We need 300,000 modules a year, each holding four keystone jacks in a 1U panel. Datum: the panel's front face and lower edge.

The panel is 1.5 mm steel plus 0.08 mm of coat a side, 43.65 mm high. Its 69 x 34 mm window starts 4.8 mm up; flanges run back 11.2 mm. Modules pitch at 74 mm. The next panels are 0.8 mm away.

Jacks enter from behind: face 14.5 x 16, body 16 x 19 mm. They grip edges 1.6 mm thick, 8.2 mm behind your face, 19.5 mm apart. Catches need recesses 11 mm wide; the upper one's is 1.8 mm deep.

Below the ports, hold a springy clear strip, 65.6 x 9 x 0.5 mm, over a paper label, removable forwards.

A jack sees 50 N, push or pull. The module leaves forwards, released from below by finger or 3 mm screwdriver under 15 N. Indoors, UL 94 V-0.

One piece has to seat jacks, hold a label and latch itself, so I mould it in V-0 ABS. The shell is 73.6 x 42.5 mm with 2 mm walls. Its 9.8 mm depth is the jack's 8.2 plus a 1.6 mm bar, which puts the rim on the steel.

Ports are 14.8 x 16.4 mm at a 16.5 mm pitch. The lower bar, 3.8 mm high over an 11.7 mm window, sees 23 MPa under half of 50 N.

Five hooks go behind the window's upper edge. Below, a 1.9 mm thick bow runs back through the window, and its tongue returns with two barbs and a 10 mm tab. The tab therefore moves at the front, where it can be pressed. It hangs 0.3 mm below the panel, clear of the next one. Release force needs a test.

Two slides form hooks and latch, so the bottom wall is open. The label pocket has 1 mm thick end lips, formed by the core through slits.

The part in CadQuery (millimetres):

```python
"""Faceplate."""

from math import radians, tan
import cadquery as cq

PANEL_H = 43.65
SHEET = 1.5
WINDOW_W = 69
WINDOW_H = 34
PLAY, GRIP_PLAY = 0.2, 0.45  # of a faceplate in its window and behind the steel, for the coat and the barbs' swing
PLATE_W, PLATE_H, PLATE_D = 73.6, 42.5, 9.8
CORNER_R, EDGE_R = 3, 2.5
WALL, RIB = 2, 1.3
DRAFT, RIB_DRAFT = 1.5, 0.5
ROOT_R = 0.25  # at the roots of hooks and barbs
PORTS, PORT_PITCH = 4, 16.5
PORT_W, PORT_H, PORT_Z = 14.8, 16.4, 15.9
SEAT_H, FLOOR_T, ROOF_T = 19.4, 2.4, 2.8
NOSE_LEAD, MOUTH_LEAD = 1.5, 0.4  # chamfers behind a port's upper edge and at a seat's mouth
CATCH_W, CATCH_L, CATCH_H, CATCH_R, TIP_R = 11, 2.7, 1.8, 0.8, 0.6  # blind recess in the roof for a jack's latch
CORE_W, CORE_L, CORE_R = 11.7, 5.2, 1.2  # window in the floor for a jack's fixed rib
BAR, BAR_H = 1.6, 3.8  # bars behind a jack's catches, and the lower one's height
GUIDES, GUIDE_PITCH = 3, 6.4  # ribs beside the outer ports
PEG_L, PEG_LEAD = 2.2, 0.6
POCKET_W, POCKET_H, POCKET_Z, POCKET_D = 64, 9.4, 8.8, 1.7
SLIT_W = 2.1
POCKET_FLOOR, LIP_W, LIP_T = 1.1, 0.8, 1
COVER_PLAY = 0.2
HOOK_L, HOOK_RISE, HOOK_LEAN, HOOK_NOSE = 4.4, 1.1, 20, 0.8
BOW_Z, BOW_T, BOW_L = 7.5, 1.9, 12.6
BOW_TIP_W, BOW_BAR, BOW_SWEEP, BOW_R = 17.5, 4.5, 10, 4
LEG_W, HOLLOW_W, HOLLOW_Z = 4.4, 1.8, 14.1
BARB_X, BARB_H, BARB_T, BARB_LAND, BARB_LEAN, BARB_RAMP = 3.5, 0.8, 2, 0.6, 15, 30
TAB_W, TAB_Y = 10, -6
TAB_T, TAB_LEAD = 1.2, 0.5  # its plates, and the chamfer that leads a blade under it
TAB_DROP = 0.3  # below the frame, within the 0.8 between two panels in a rack
MID = PANEL_H / 2
SILL, LINTEL = MID - WINDOW_H / 2, MID + WINDOW_H / 2
FACE_Y = -PLATE_D
INNER_Y = FACE_Y + WALL
POCKET_BACK_Y = FACE_Y + POCKET_D + POCKET_FLOOR
PORT_MID, PORT_TOP = PORT_Z + PORT_H / 2, PORT_Z + PORT_H
BAR_Z, ROOF_Z = PORT_Z - BAR_H, PORT_Z + SEAT_H
BOW_TOP = BOW_Z + BOW_T
GRIP_Y = SHEET + GRIP_PLAY
ROOT_Y = BOW_L - BOW_BAR
PORT_X = [(i - (PORTS - 1) / 2) * PORT_PITCH for i in range(PORTS)]
DIVIDER_T = PORT_PITCH - PORT_W
DIVIDER_X = [x + PORT_PITCH / 2 for x in PORT_X[:-1]]
PORTS_END = PORT_X[-1] + PORT_W / 2
END_HOOK_X = PORTS_END + RIB / 2
GUIDE_Z = [PORT_MID + (i - (GUIDES - 1) / 2) * GUIDE_PITCH for i in range(GUIDES)]
FACE = cq.Plane(origin=(0, FACE_Y, 0), xDir=(-1, 0, 0), normal=(0, 1, 0))  # the faceplate's front, looking in


def slope(degrees):
    return tan(radians(degrees))


# The drafted top of bow and tab
BOW_FACE = cq.Plane(origin=(0, 0, BOW_TOP), xDir=(1, 0, 0), normal=(0, slope(RIB_DRAFT), 1))


def rounded_rect(width, height, radius):
    return cq.Sketch().rect(width, height).vertices().fillet(radius)


def plate_block(inset):
    """The faceplate's outside, or its hollow one wall further in."""
    return (
        cq.Workplane("XZ", origin=(0, 0, PANEL_H - PLATE_H / 2))
        .placeSketch(rounded_rect(PLATE_W - 2 * inset, PLATE_H - 2 * inset, CORNER_R - inset))
        .extrude(PLATE_D - inset, taper=DRAFT)
        .faces("<Y").edges().fillet(EDGE_R - inset)
    )


def hook_room():
    """The room over the hooks, into which the window's upper edge goes."""
    top = LINTEL + HOOK_RISE
    points = [
        (0, LINTEL - PLAY),
        (GRIP_Y - PLAY * slope(HOOK_LEAN), LINTEL - PLAY),
        (GRIP_Y + HOOK_RISE * slope(HOOK_LEAN), top),
        (HOOK_L - HOOK_NOSE, top),
        (HOOK_L, top - HOOK_NOSE),
        (HOOK_L, PANEL_H),
        (0, PANEL_H),
    ]
    notch = cq.Sketch().polygon(points + points[:1]).vertices("<Y").fillet(ROOT_R)
    return cq.Workplane("YZ").placeSketch(notch).extrude(WINDOW_W / 2, both=True)


def latch_room():
    """The room of the latch: from the opening in the bottom wall up to the lower bars, and behind them to the bow's top."""
    return (
        cq.Workplane("YZ")
        .polyline([
            (POCKET_BACK_Y, BAR_Z),
            (POCKET_BACK_Y - BAR_Z * slope(DRAFT), -TAB_DROP),
            (BOW_L, -TAB_DROP),
            (BOW_L, BOW_TOP - BOW_L * slope(RIB_DRAFT)),
            (0, BOW_TOP),
            (0, BAR_Z - POCKET_BACK_Y * slope(RIB_DRAFT)),
        ])
        .close()
        .extrude(PORT_X[-1] + CORE_W / 2, both=True)
    )


def catch_room():
    """A wedge through each seat's floor into its roof, tapered on three sides; the jack's catches bear on the fourth."""
    flare = (ROOF_Z - BAR_Z) * slope(RIB_DRAFT)
    core = (
        cq.Workplane("XY")
        .placeSketch(
            rounded_rect(CORE_W, CORE_L, CORE_R).moved(cq.Location((0, -BAR - CORE_L / 2, BAR_Z))),
            rounded_rect(CATCH_W, CATCH_L, CATCH_R).moved(cq.Location((0, -BAR - CATCH_L / 2, ROOF_Z + CATCH_H))),
        )
        .loft()
        .faces(">Z").edges().fillet(TIP_R)
    )
    room = (
        cq.Workplane("XY")
        .pushPoints([(x, 0) for x in PORT_X])
        .eachpoint(lambda loc: core.val().moved(loc), combine=True)
    )
    # The inner two pass behind the release tab
    behind_tab = (
        cq.Workplane("XY", origin=(0, TAB_Y + TAB_T + flare - CORE_L / 2, ROOF_Z))
        .rect(TAB_W + 2 * flare, CORE_L)
        .extrude(BAR_Z - ROOF_Z, taper=RIB_DRAFT)
    )
    return room.cut(behind_tab)


def post_room():
    """Hollows in the posts between the floor's windows, which keep their walls even."""
    return (
        cq.Workplane("XZ")
        .pushPoints([(x, (BOW_TOP + HOLLOW_Z) / 2) for x in DIVIDER_X])
        .rect(HOLLOW_W, HOLLOW_Z - BOW_TOP)
        .extrude(-POCKET_BACK_Y, taper=RIB_DRAFT)
    )


def port_room():
    """The ports, each chamfered behind its upper edge, where a jack's nose swings in."""
    height = PORT_H + NOSE_LEAD
    room = (
        cq.Workplane(FACE).workplane(offset=WALL)
        .pushPoints([(x, PORT_Z + height / 2) for x in PORT_X])
        .rect(PORT_W, height)
        .extrude(-WALL, taper=RIB_DRAFT)
    )
    upper_edge = (
        cq.Workplane("YZ")
        .polyline([
            (FACE_Y, PORT_TOP),
            (INNER_Y - NOSE_LEAD, PORT_TOP),
            (INNER_Y, PORT_TOP + NOSE_LEAD),
            (FACE_Y, PORT_TOP + NOSE_LEAD),
        ])
        .close()
        .extrude(PORTS_END, both=True)
    )
    return room.cut(upper_edge)


def slit_room():
    """A slit at each end of the pocket; it runs on behind a lip that holds the cover."""
    width = SLIT_W + LIP_W + COVER_PLAY
    x = (POCKET_W - 2 * SLIT_W + width) / 2
    return (
        cq.Workplane(FACE).workplane(offset=LIP_T)
        .pushPoints([(-x, POCKET_Z), (x, POCKET_Z)])
        .rect(width, POCKET_H)
        .extrude(WALL - LIP_T)
    )


def ribs():
    """All that stands on the back of the front wall."""
    width, depth, top = PLATE_W - WALL, PLATE_D - WALL, PANEL_H - WALL / 2
    back = cq.Workplane(FACE).workplane(offset=WALL)
    floor_z = PORT_Z - FLOOR_T
    guide_x = (PORTS_END + width / 2) / 2
    hook_z = (ROOF_Z + top) / 2
    web = (
        back
        # Floor of the keystone seats, deepened for the lower bars; their roof; guide ribs beside the outer ones
        .polyline([
            (-width / 2, PORT_Z),
            (-width / 2, floor_z),
            (-POCKET_W / 2, floor_z),
            (-POCKET_W / 2 + BAR_H, floor_z - BAR_H),
            (POCKET_W / 2 - BAR_H, floor_z - BAR_H),
            (POCKET_W / 2, floor_z),
            (width / 2, floor_z),
            (width / 2, PORT_Z),
        ])
        .close()
        .pushPoints([(0, ROOF_Z + ROOF_T / 2)])
        .rect(width, ROOF_T)
        .pushPoints([(x, z) for x in (-guide_x, guide_x) for z in GUIDE_Z])
        .rect(width / 2 - PORTS_END, RIB)
        .extrude(depth, taper=RIB_DRAFT)
        # Dividers
        .pushPoints([(x, PORT_Z + SEAT_H / 2) for x in DIVIDER_X])
        .rect(DIVIDER_T, SEAT_H + FLOOR_T)
        .extrude(depth, taper=RIB_DRAFT)
        # Five ribs over the roof end in hooks, between and beside the jacks
        .pushPoints([(x, hook_z) for x in DIVIDER_X])
        .rect(DIVIDER_T, top - ROOF_Z)
        .pushPoints([(-END_HOOK_X, hook_z), (END_HOOK_X, hook_z)])
        .rect(RIB, top - ROOF_Z)
        .extrude(depth + HOOK_L, taper=RIB_DRAFT)
    )
    # Pegs on the guide ribs, outside a jack's body, lead the faceplate into its window and locate it sideways
    peg_x = (WINDOW_W - 2 * PLAY - RIB) / 2
    pegs = (
        back
        .pushPoints([(x, z) for x in (-peg_x, peg_x) for z in GUIDE_Z])
        .rect(RIB, RIB)
        .extrude(depth + PEG_L, taper=RIB_DRAFT)
        .faces(">Y").edges()
        .filter(lambda e: abs(e.Center().x) > peg_x + RIB / 4)
        .chamfer(PEG_LEAD)
    )
    # Lead-ins for a jack's sides
    mouths = (
        back.workplane(offset=depth)
        .pushPoints([(x, PORT_Z + (SEAT_H - MOUTH_LEAD) / 2) for x in PORT_X])
        .rect(PORT_W + 2 * MOUTH_LEAD, SEAT_H - MOUTH_LEAD)
        .extrude(-MOUTH_LEAD, taper=45)
    )
    return web.union(pegs).cut(mouths)


def release_tab():
    """An I section: its front plate is lifted, and the frame backs its rear plate against a knock."""
    height = BOW_TOP + PLAY + TAB_DROP
    return (
        cq.Workplane("XY", origin=(0, 0, BOW_TOP + PLAY))
        .pushPoints([(0, TAB_Y + TAB_T / 2), (0, -BAR + TAB_T / 2)])
        .rect(TAB_W, TAB_T)
        .extrude(-height, taper=RIB_DRAFT)
        .pushPoints([(0, (TAB_Y - BAR + TAB_T) / 2)])
        .rect(WALL, -BAR - TAB_Y)
        .extrude(-height, taper=RIB_DRAFT)
        .faces("<Z").edges("<Y").chamfer(TAB_LEAD)
    )


def latch():
    """A flat bow spring on two posts, and the tongue that returns from it with two barbs and the release tab."""
    inner_x, outer_x = PORT_PITCH - LEG_W / 2, PORT_PITCH + LEG_W / 2
    heel_z, tip_z = SILL + PLAY, SILL - BARB_H
    heel_y, tip_y = GRIP_Y - PLAY * slope(BARB_LEAN), GRIP_Y + BARB_H * slope(BARB_LEAN)
    ramp_y = tip_y + BARB_LAND + 2 * BARB_H / slope(BARB_RAMP)
    # Half of bow and tongue
    points = [
        (0, -BAR),
        (TAB_W / 2, -BAR),
        (TAB_W / 2, ROOT_Y),
        (inner_x, ROOT_Y),
        (inner_x, INNER_Y),
        (outer_x, INNER_Y),
        (outer_x, BOW_L - (outer_x - BOW_TIP_W / 2) * slope(BOW_SWEEP)),
        (BOW_TIP_W / 2, BOW_L),
        (0, BOW_L),
    ]
    plan = (
        cq.Sketch()
        .polygon(points + points[:1])
        .vertices(cq.selectors.BoxSelector((1, 1, -1), (PLATE_W, PLATE_W, 1)))
        .fillet(BOW_R)
    )
    bow = cq.Workplane("XY", origin=(0, 0, BOW_Z)).placeSketch(plan).extrude(2 * BOW_T)
    # Barb, with a heel that bears on the sill under a pull
    points = [
        (-BAR / 2, BOW_Z),
        (-BAR / 2, heel_z),
        (heel_y, heel_z),
        (tip_y, tip_z),
        (tip_y + BARB_LAND, tip_z),
        (ramp_y, SILL + BARB_H),
        (ramp_y + BARB_LAND, BOW_Z),
    ]
    profile = (
        cq.Sketch()
        .polygon(points + points[:1])
        .vertices(cq.selectors.NearestToPointSelector((heel_y, heel_z, 0)))
        .fillet(ROOT_R)
    )
    barb = cq.Workplane("YZ", origin=(BARB_X, 0, 0)).placeSketch(profile).extrude(BARB_T / 2, both=True)
    # Foot, which stands on the sill and keeps the hooks engaged
    foot = (
        cq.Workplane("YZ", origin=(PORT_PITCH, 0, 0))
        .polyline([(-BAR, BOW_Z), (-BAR, heel_z), (SHEET, heel_z), (SHEET + BOW_Z - heel_z, BOW_Z)])
        .close()
        .extrude(RIB / 2, both=True)
    )
    half = bow.union(barb).union(foot)
    above = cq.Workplane(BOW_FACE).rect(PLATE_W, PLATE_W).extrude(PLATE_D)
    spring = half.union(half.mirror("YZ")).union(release_tab()).cut(above)
    # Posts, which hang the bow's legs from the floor
    posts = (
        cq.Workplane("XY", origin=(0, 0, BOW_Z))
        .pushPoints([(-PORT_PITCH, INNER_Y / 2), (PORT_PITCH, INNER_Y / 2)])
        .rect(LEG_W, -INNER_Y)
        .extrude(PORT_Z - FLOOR_T - BOW_Z)
    )
    return spring.union(posts)


# Shell, thickened behind the label pocket
low = PANEL_H - PLATE_H + WALL / 2
high = PORT_Z - FLOOR_T / 2
thickening = (
    cq.Workplane(FACE).workplane(offset=WALL)
    .pushPoints([(0, (low + high) / 2)])
    .rect(POCKET_W - 2 * SLIT_W, high - low)
    .extrude(POCKET_BACK_Y - INNER_Y)
)
plate = plate_block(0).cut(plate_block(WALL)).union(thickening)

# Keystone seats, hooks and latch
plate = plate.union(ribs()).cut(hook_room()).cut(latch_room())
plate = plate.union(latch()).cut(catch_room()).cut(post_room()).cut(port_room())

# Label pocket
pocket_flare = POCKET_D * slope(DRAFT)
pocket = (
    cq.Workplane(FACE)
    .pushPoints([(0, POCKET_Z)])
    .rect(POCKET_W + 2 * pocket_flare, POCKET_H + 2 * pocket_flare)
    .extrude(POCKET_D, taper=DRAFT)
)
plate = plate.cut(pocket).cut(slit_room())

result = plate
```
